A robot's shoulder servo stands between two chest plates whose inner faces are 37 mm apart, and one of these parts on each of its two faces ties it to them. Taking the output axis as zero and the motor end as positive, the servo's face has M2 threads at -7.5 and 27.5, 7.5 mm either side of the middle, and a 10 mm hub turns at the axis. The plates bring M2 screws at -6.5 and 31, 2 mm behind the servo's face; for the outer of the two parts the rear plate also has 1.7 mm pegs, 0.6 high, at -5.5 and 30, 6 mm behind it; nuts under the chest's lid hang down to -8.8 near the upper peg. The servo stalls at 0.73 N m, and 80,000 parts are needed a year.

The part has to join a servo face to two plates at right angles to it, which is a channel: a 1 mm aluminium web with a flange along each plate, stamped in a progressive die. An 11 mm hole clears the hub.

The difficulty is the plate screw. It lies 3 mm from the web's outer face, and the bend uses up 2 mm of that. A tapped collar 3 mm across would run into the bend. So each flange stops short, and a flat ear 5 mm wide stands beyond each end of the bend, freed by a 1 mm relief. The collar is drawn there and tapped through 1.8 mm, which gives 4.5 turns of M2 against 2.5 in plain sheet.

The same ear carries a 1.8 mm hole for the locating peg. The ears lean 1 mm toward the flange's middle, so the upper one passes under the lid's nuts.

The part in CadQuery (millimetres):

```python
"""Shoulder mount."""

import math
import cadquery as cq

T = 1  # every bracket
BEND_R = 1
BEND = BEND_R + T  # what a square bend takes off an outside size
CORNER_R = 1.5
CLEAR = 2.2  # for 2 mm screws
M2 = 2
PEG_HOLE = 1.8
NEAR = -10
FAR = 30
CASE = 18.5  # the servo's faces, from z = 0 at its middle
NEAR_HOLES = [(-7.5, -7.5), (-7.5, 7.5)]
FAR_HOLES = [(27.5, -7.5), (27.5, 7.5)]
CORNER_HOLES = NEAR_HOLES + FAR_HOLES
HUB_D = 10
HUB_HOLE = HUB_D + 1
MOUNT_LIP, MOUNT_TAP = 5.5, 3
COLLAR_OUT, COLLAR_H = M2 + T, 0.8  # a drawn and tapped collar: 4.5 turns of M2
MOUNT_EAR, MOUNT_PEG, RELIEF = 5, 7, 1  # the flat ear round a collar: its width, its peg hole from the web's face, and the slot that frees it from the bend
PEG_SHIFT = 1  # a shoulder mount's ears lean toward their flange by this, to pass under the top flanges' nuts
SPARE_HOLE = (68, 3.9, 1.6)
TORSO_IN = 18.5  # inner faces of the plates, from the middle
SHOULDER_Z = 80.5
MOUNT_SCREWS_Z = (49.5, 87)


def fold(start, end, root):
    """The bend along the web's edge at y = root, from start to end."""
    y, z, s = root, CASE - BEND_R, math.sqrt(0.5)
    return (
        cq.Workplane("YZ", origin=(start, 0, 0))
        .moveTo(y, z + BEND_R)
        .lineTo(y, z + BEND)
        .threePointArc((y + BEND * s, z + BEND * s), (y + BEND, z))
        .lineTo(y + BEND_R, z)
        .threePointArc((y + BEND_R * s, z + BEND_R * s), (y, z + BEND_R))
        .close()
        .extrude(end - start)
    )


SHOULDER_TAPS = [SHOULDER_Z - z for z in MOUNT_SCREWS_Z[::-1]]
EAR_ROOM = MOUNT_EAR / 2 + RELIEF  # from a collar to the end of the bend beside it


def mount(end, a, b, ears, spare):
    """A channel on a servo's face, whose flanges lie against the torso's plates; a, b: where each is bent, from and to; ears: their collars and peg holes.

    A frame screw is too near the web for a collar over a bend, so each collar stands in a flat ear at a bend's end."""
    root, rise = TORSO_IN - BEND, MOUNT_LIP - BEND
    taps, pegs = zip(*ears)

    web = (
        cq.Workplane("XY", origin=(0, 0, CASE))
        .center((NEAR + end) / 2, 0)
        .rect(end - NEAR, 2 * (root - RELIEF))
        .extrude(T)
        .edges("|Z")
        .fillet(CORNER_R)
    )
    tongue = (
        cq.Workplane("XY", origin=(0, 0, CASE))
        .center((a + b) / 2, 0)
        .rect(b - a, 2 * root)
        .extrude(T)
    )
    web = (
        web.union(tongue)
        .copyWorkplane(cq.Workplane("XY", origin=(0, 0, CASE)))
        .circle(HUB_HOLE / 2)
        .pushPoints(CORNER_HOLES)
        .circle(CLEAR / 2)
        .cutThruAll()
    )

    flange = cq.Workplane(
        cq.Plane(origin=(0, TORSO_IN - T, CASE + T), xDir=(1, 0, 0), normal=(0, 1, 0))
    )  # its y runs from the web's outer face
    side = (
        flange.moveTo(min(taps), BEND)
        .rect(max(taps) - min(taps), rise, centered=False)
        .extrude(T)
    )
    for tap, peg in ears:
        dx, dy = peg - tap, MOUNT_PEG - MOUNT_TAP
        ear = (
            flange.center((tap + peg) / 2, (MOUNT_TAP + MOUNT_PEG) / 2)
            .slot2D(math.hypot(dx, dy) + MOUNT_EAR, MOUNT_EAR, math.degrees(math.atan2(dy, dx)))
            .extrude(T)
        )
        side = side.union(ear)
    side = (
        side.edges("|Y")
        .filter(lambda e: abs(e.Center().z - (CASE + T - MOUNT_LIP)) < 0.01)
        .fillet(T / 2)
    )

    tap_points = [(x, MOUNT_TAP) for x in taps]
    collars = flange.pushPoints(tap_points).circle(COLLAR_OUT / 2).extrude(-COLLAR_H)
    side = side.union(collars)
    x, y, d = spare
    for points, diameter in (
        (tap_points, M2),
        ([(peg, MOUNT_PEG) for peg in pegs], PEG_HOLE),
        ([(x, y)], d),
    ):
        drill = (
            flange.workplane(offset=-COLLAR_H)
            .pushPoints(points)
            .circle(diameter / 2)
            .extrude(T + COLLAR_H)
        )
        side = side.cut(drill)
    side = side.union(fold(a, b, root))

    return web.union(side).union(side.mirror("XZ"))


def make_shoulder_mount():
    """One flange a side, with an ear at each end."""
    (upper, lower), (z, *spare) = SHOULDER_TAPS, SPARE_HOLE
    ears = [(upper, upper + PEG_SHIFT), (lower, lower - PEG_SHIFT)]
    return mount(FAR + RELIEF, upper + EAR_ROOM, lower - EAR_ROOM, ears, (SHOULDER_Z - z, *spare))


result = make_shoulder_mount()
```
